- Upright rear plate of a wall crawler. It anchors the umbilical and supports the rear edge of a sheet guard.
- Datum: the umbilical's axis, on the plate's rear face; x across, z up.
- Umbilical: a 27.8 mm sleeve through the plate, with M4 flange screws at (±19.5, 0). It pulls straight back with 100 N.
- An earth socket with an M5 thread, 8 mm long, at (34, -15).
- Two 8 mm pillars in front, with M4 threads at (±63, 0).
- Guard: its underside lies at z = 29, with M4 screws from above at x = ±19 and ±57, 4 mm in front of the datum face. Its side skirts are 132 mm apart inside and hang down to z = 17.
- Outdoors and wet; 20 a year.

The guard's screws enter the top edge and the earth socket wants 8 mm of thread, so the plate is 8 mm thick. It is milled from 6061 and powder-coated. The 28 mm bore, the threads and the pillars' seats are masked: 0.1 mm of powder on the bore's wall would use up the sleeve's 0.2 mm of play, and the earth socket needs bare metal in its thread and under the pillars. An M4 thread in the middle of that edge keeps 2 mm of metal on each side.

Between the skirts the plate is 127 mm wide, 2.5 clear on each side. Half a millimetre below them it steps out to 150. The umbilical's 100 N, midway between pillars 126 mm apart, bends it with 100 × 126 / 4 = 3,150 N mm. Beside the 28 mm hole, 22 mm of full-thickness height is enough for about 13 MPa.

So about a third of the plate can be thinner: three pockets, 5.5 deep, leave a 2.5 mm skin. Full thickness remains round the umbilical, the pillars, the earth socket and the top edge.

The part in CadQuery (millimetres):

```python
"""Tail plate."""

import cadquery as cq

SIDES = (-1, 1)
LEAD = 0.5  # lead-in chamfer of bores, spigots and shaft ends
PITCH = {3: 0.5, 4: 0.7, 5: 0.8, 6: 1.0}  # ISO metric coarse
CLEARANCE = {3: 3.4, 4: 4.5, 5: 5.5, 6: 6.6}
DECK_Z = 106
DECK_T = 6
DECK_TOP = DECK_Z + DECK_T
BOX_PORT_Z = 14
GUARD_TOP = 157
GUARD_T = 2
GUARD_HALF = 68
GUARD_SKIRT = 14
TAIL_T, TAIL_HALF, TAIL_BOTTOM, TAIL_SCREW_X = 8, 75, 80, (-57, -19, 19, 57)
STAY_X = 63
EARTH_AT = (34, -15)
TAIL_HOLE = 28
TAIL_FLANGE_SCREWS = [(s * 19.5, 0) for s in SIDES]


def pocket(spots, width, height, radius, depth):
    """Round-cornered pockets from the rear face, centred on (x, z) spots."""
    return (
        cq.Workplane("XZ")
        .pushPoints(spots)
        .rect(width, height)
        .extrude(-depth)
        .edges("|Y")
        .fillet(radius)
    )


def make_tail_plate():
    """From the umbilical's axis; y = 0 is its rear face."""
    axis = DECK_TOP + BOX_PORT_Z
    top, bottom = GUARD_TOP - GUARD_T - axis, TAIL_BOTTOM - axis
    step, inner = GUARD_TOP - GUARD_SKIRT - 0.5 - axis, GUARD_HALF - GUARD_T - 2.5
    right = [(TAIL_HALF, bottom), (TAIL_HALF, step), (inner, step), (inner, top)]
    left = [(-x, z) for x, z in reversed(right)]

    plate = cq.Workplane("XZ").polyline(right + left).close().extrude(-TAIL_T)
    plate = plate.edges("|Y").edges("<Z").fillet(10)
    plate = plate.edges("|Y").edges(">>Z[-2]").edges("<X or >X").fillet(4)
    plate = plate.edges("|Y").edges(">>Z[-2]").edges("<<X[-2] or >>X[-2]").fillet(2)

    # lightening
    low, high = bottom + 6, -21
    plate = plate.cut(pocket([(0, (low + high) / 2)], 136, high - low, 7, TAIL_T - 2.5))
    plate = plate.cut(pocket([(s * 41, 2.5) for s in SIDES], 26, 23, 7, TAIL_T - 2.5))

    plate = (
        plate.pushPoints([(0, 0)])
        .cskHole(TAIL_HOLE, TAIL_HOLE + 2 * LEAD, 90)
        .pushPoints(TAIL_FLANGE_SCREWS)
        .hole(4)
        .pushPoints([EARTH_AT])
        .hole(5)
        # for ISO 10642 screws
        .pushPoints([(s * STAY_X, 0) for s in SIDES])
        .cskHole(CLEARANCE[4], 2.24 * 4, 90)
    )

    # blind threads, with their core holes three pitches deeper
    return (
        plate.faces(">Z")
        .workplane(origin=(0, TAIL_T / 2, top))
        .pushPoints([(x, 0) for x in TAIL_SCREW_X])
        .cboreHole(4 - PITCH[4], 4, 9.5, 9.5 + 3 * PITCH[4])
    )


result = make_tail_plate()
```
